- One of four links that swing a belly door on an aircraft; this one is passive.
- Datum: fixed pivot, door open; x forward, z up.
- Fixed pivot: bronze bush, journal 4.95 across and 2.4 long. Door pin: 2.95 across, at x 87.2, z -109.7.
- Swings 87° aft to the shut position.
- The neighbouring front link runs 7 mm inboard. Its neck is an arc through (-1, -88), (29, -108) and (59, -114); from the side the two necks should cover each other.
- Load: 20 N along the line from pivot to pin.
- Wind, wet grass, grit; no lubrication in the field.
- Two per aircraft, 240 a year.

The two holes are 140 mm apart, but the link can't run straight between them if its neck is to lie behind the front link's. So it drops 88 mm, then curves forward along the same arc to the pin.

That elbow stands about 56 mm off the line of force, and it sets the section. 20 N makes 1.1 N m there. The neck is 6 mm wide and 2 mm thick: 1,110 / 12 = 93 MPa, well under the 240 or so at which 6061-T6 yields. The upper leg is 9 mm wide.

A flat shape in 2 mm sheet is laser work, with both eyes reamed afterwards. The pivot eye is 14 across with a 5.1 hole, and the bush's journal is 0.4 longer than the link is thick, so the screw can't clamp it. The pin's eye is 7.2 across with a 3.1 hole. Paint keeps the wet off; the bores stay bare.

CAD program (build123d, mm):

```python
"""Rear link, drawn flat round its fixed pivot with the door open: x forward, y up (the brief's z), thickness along z.

Stations are distances behind the spinner's tip, heights are above the camera's lowest point.
"""

from build123d import *

DOOR_SHUT, DOOR_OPEN, DOOR_TILT = (751, 118.4), (559, 100), 7.5  # station and height of its upper rear corner
DOOR_PINS = {"front": (75, -4), "rear": (18, 3)}  # from that corner
LINK_PIVOT_Z = 215
LINK_THICK = 2
LINK_WIDTH = 6
GOOSENECK = [(570, 101), (600, 107), (630, 127)]  # station, height
PIN_HOLE = 3.1
PIVOT_HOLE = 5.1


def spot(place, x=0, y=0, z=0):
    return (place * Pos(x, y, z)).position


DOOR = Pos(-DOOR_OPEN[0], 0, DOOR_OPEN[1]) * Rot(0, -DOOR_TILT, 0)


def door_link(which):
    """A link's pivot, as far from its pin with the door open as with it shut; the open pin; the swing between."""
    x, z = DOOR_PINS[which]
    opened, shut = spot(DOOR, x, 0, z), Vector(x - DOOR_SHUT[0], 0, z + DOOR_SHUT[1])
    middle, chord = (opened + shut) / 2, opened - shut
    pivot = Vector(middle.X - (LINK_PIVOT_Z - middle.Z) * chord.Z / chord.X, 0, LINK_PIVOT_Z)
    return pivot, opened, (opened - pivot).get_angle(shut - pivot)


DISC_SCREWS = [(0, 7), (0, -7)]
which = "rear"

pivot, pin, _ = door_link(which)
eye = (pin.X - pivot.X, pin.Z - pivot.Z)
start, middle, elbow = ((-station - pivot.X, z - pivot.Z) for station, z in GOOSENECK)
with BuildPart() as link:
    with BuildSketch():
        SlotArc(Edge.make_three_point_arc(start, middle, elbow), LINK_WIDTH)
        SlotCenterPoint((Vector(start) + Vector(eye)) / 2, eye, LINK_WIDTH - 0.2)
        SlotCenterPoint(Vector(elbow) / 2, elbow, LINK_WIDTH + 3)
        Circle(11 if which == "front" else 7)
        with Locations(eye):
            Circle(3.6)
            Circle(PIN_HOLE / 2, mode=Mode.SUBTRACT)
        Circle(PIVOT_HOLE / 2, mode=Mode.SUBTRACT)
        if which == "front":
            with Locations(DISC_SCREWS):
                Circle(2.2 / 2, mode=Mode.SUBTRACT)
    extrude(amount=LINK_THICK)

result = link.part
```
